Inside a patrol robot's plastic body, a flat ledge parts the dry electronics bay above from the wheels' spray below. Steel posts rise through notches in the ledge when the body is lowered over them, and each notch has to be closed for good against spray and dust.

The notch is 46 mm wide and reaches 11 mm inward from the body's wall, which leans inward by 1° as it rises. The post is 40 wide and 8 thick, stands against the wall and ends 58 mm above the ledge's top face. It may arrive up to 2 mm out of place and must touch nothing but the wall. Both ledge and wall are ABS. No load acts except the spray. The robots need 400 of these a year.

What closes the notch has to go over the post like a cap, so I make a box that is open below and toward the wall. Inside it measures 46 × 11 × 61 mm, which leaves the post 3 mm at the sides, behind and above.

Its back and its open edges lean by the same 1° as the wall. The edges lie on it over the full height, and a thin bead of adhesive can seal them. The 3 mm walls give that bead a land on the ledge and on the body.

PA12 printed from powder suits 400 small boxes a year: it needs no tool, and it is tight enough at 3 mm for spray without pressure behind it.

The model, in build123d:

```python
"""Post hood."""

import math
from build123d import *

HULL_TOP = 415
DECK_T = 3
DECK = HULL_TOP + DECK_T
DECK_SEAL_GAP = 6
LEDGE_Z = DECK + DECK_SEAL_GAP
POST_PLAY = 3
WALL = 3
DRAFT = 1
LAMP_Z = 449
POST_W, POST_T, POST_Z = 40, 8, (-64, 36)
HOOD_W, HOOD_DEPTH, HOOD_H = POST_W + 2 * POST_PLAY, POST_T + POST_PLAY, LAMP_Z + POST_Z[1] + POST_PLAY - LEDGE_Z - WALL  # inside

lean = math.tan(math.radians(DRAFT))
with BuildPart() as part:
    for grow, mode in ((WALL, Mode.ADD), (0, Mode.SUBTRACT)):
        depth, height = HOOD_DEPTH + grow, HOOD_H + grow
        with BuildSketch(Plane.YZ):
            Polygon((0, 0), (-height * lean, height), (-depth - height * lean, height), (-depth, 0), align=None)
        extrude(amount=HOOD_W / 2 + grow, both=True, mode=mode)

result = part.part
```
